Two supports, one at the front and one at the back, carry each coil of a dry-type transformer above the steel clamp of its core. Measured outward from the limb's axis, the clamp's shelf is flat from 60 to 94 mm, the coil's end collars lie between 57.5 and 120 mm, and the coil's underside is 16 mm above the shelf; at some places a 6 mm jumper cable is taped across the support's outer end, with its centre 124 mm out. Each support bears about 330 N, from 250 N of clamping and half of an 8 kg coil at twice its weight, beside windings that average up to 190 °C; cooling air enters the coil past it through ducts of which the narrowest is about 60 mm wide, and 2,400 are made a year.

The coil reaches 26 mm further out than the shelf, so its support has to overhang. A plain bar 61 mm long does this. It starts at 60 mm, just clear of the clamp's bend, and ends at 121 mm, under all four collars and against the jumper.

Its height is the 16 mm between shelf and coil. Even with half the load at the very tip, the overhang of 27 mm sees 165 × 27 / (20 × 16² / 6) = 5 MPa, which is little for pultruded glass with its fibres along the bar.

Air decides the width. At 20 mm the block covers about a third of the narrowest duct's mouth, and a wider one would choke it for no useful strength.

The material must insulate and stand 190 °C without creeping, so I take the 220 °C electrical grade. Bar stock needs only sawing to length, with no holes, and the varnish that coats the coils also glues the block in place.

The model, in CadQuery:

```python
"""Lower block. It lies on the shelf, on z = 0; its inner end, on y = 0, is 60 mm from the limb's axis, and -y points outward."""

import cadquery as cq

CORE_Z = 110
LIMB_W = 60
WINDOW_H = 228
LOWER_YOKE_Z = CORE_Z + LIMB_W / 2
UPPER_YOKE_Z = LOWER_YOKE_Z + WINDOW_H + LIMB_W
WINDOW_Z = (LOWER_YOKE_Z + UPPER_YOKE_Z) / 2
CLAMP_IN = 20  # from the yoke's middle to the edge that faces the coils
SHELF_Z = LOWER_YOKE_Z + CLAMP_IN
COIL_H = 216
BLOCK_L = 61
LOWER_BLOCK_W = 20
COIL_Z = WINDOW_Z - COIL_H / 2

result = (
    cq.Workplane("XY")
    .box(LOWER_BLOCK_W, BLOCK_L, COIL_Z - SHELF_Z, centered=(True, False, False))
    .translate((0, -BLOCK_L, 0))
)
```
